The 4.2 kg battery of a throwable rescue buoy stands in a pocket of its plastic hull. This part goes between the two.
- Datum: centre of the pocket's floor, z up.
- Pocket: 116 x 166 mm with 24 mm corners at its rim, z 113; walls lean in by 1° toward the floor; floor edge radius 5 mm, rim rounded by 5 mm.
- Battery: 104 x 154 mm, corners 18 mm, 149 mm tall; its underside belongs at z 4. Something else holds it down.
- No rattle, and no hard contact in a 30 g landing: 1240 N downward or sideways.
- The battery is lifted out by hand for service.
- -10 to 55 °C outside; the battery itself reaches 77 °C.
- 500 a year.

A hard liner would pass the blow on and rattle as the plastic hull changes size. Foam, pressed to shape in a two-part mould, fills the uneven gap in one piece.

The outside follows the pocket's 1° lean. The inside measures 104.6 x 154.6 mm at the mouth, so the battery starts easily, and narrows by 0.6° a side. Near the floor it is about 1.6 mm smaller than the battery and grips it. The walls come out between 5.6 and 4.9 mm, and the floor is 4 mm.

A 30 g landing presses 1240 N on 104 x 154 mm, or 0.08 MPa; sideways, with 11 mm of each wall's width lost to the grooves in the corners, the mean is much the same on the long wall, and 0.13 MPa on the short wall. But the battery's middle is at z 78.5, 23 mm above the middle of the 103 mm of wall that holds it. If the walls alone keep it upright, the pressure at the mouth rises to 2.3 times the mean: 0.20 MPa on the long wall and 0.30 MPa on the short one. The foam's grade must carry that without bottoming, also when warm, which is to be tested.

The cradle ends at z 107, just below the pocket's rounded rim.

A groove down each corner, from the mouth to the floor, lets air past the battery. Below about z 66 a plain inside would be squeezed all round, so air would be trapped under the battery on its way in, and suction would hold it on its way out: 160 N for each 0.01 MPa, on top of its weight and the grip. The grooves are 2 mm deep, and 8 mm wide at the mouth and 6 mm at the floor. Near the floor the battery presses into the corners and leaves 1.3 mm of that depth open, or about 30 mm² in all four. Lifted at 50 mm a second, it draws in 0.8 litres of air a second, at 27 m/s; with friction that takes about 0.0013 MPa, or 20 N. At least 2.3 mm of foam is left behind the grooves.

The model, in build123d:

```python
"""Battery cradle. Foam liner of the pocket; the pack squeezes its walls."""

import math
from build123d import *

BAY_FLOOR = 20
BAY_DRAFT = 1
BAY_EDGE = 5
POCKET = (116, 166, 24)
BENCH_Z = 133
BATTERY = (104, 154, 18)
CRADLE_FLOOR = 4
CRADLE_H = 107
AIR_GROOVE = (8, 2)  # width at the mouth, and depth
DRAFT = 1


def lean(height, angle=DRAFT):
    return height * math.tan(math.radians(angle))


less = 2 * lean(BENCH_Z - BAY_FLOOR - CRADLE_H, BAY_DRAFT)
with BuildPart() as cradle:
    with BuildSketch(Plane.XY.offset(CRADLE_H)):
        RectangleRounded(POCKET[0] - less, POCKET[1] - less, POCKET[2] - less / 2)
    extrude(amount=-CRADLE_H, taper=BAY_DRAFT)
    fillet(cradle.faces().sort_by(Axis.Z)[0].edges(), BAY_EDGE)
    with BuildSketch(Plane.XY.offset(CRADLE_H)):
        RectangleRounded(BATTERY[0] + 0.6, BATTERY[1] + 0.6, BATTERY[2])
    extrude(amount=CRADLE_FLOOR - CRADLE_H, taper=0.6, mode=Mode.SUBTRACT)
    # A groove down each corner lets air past the battery; it leans in with the walls, and so keeps its depth
    width, deep = AIR_GROOVE
    inward = BATTERY[2] - (BATTERY[2] + deep - width / 2) / math.sqrt(2)
    with BuildSketch(Plane.XY.offset(CRADLE_H)):
        with GridLocations(BATTERY[0] + 0.6 - 2 * inward, BATTERY[1] + 0.6 - 2 * inward, 2, 2):
            Rectangle(width, width, rotation=45)
    extrude(amount=CRADLE_FLOOR - CRADLE_H, taper=0.6, mode=Mode.SUBTRACT)

result = cradle.part
```
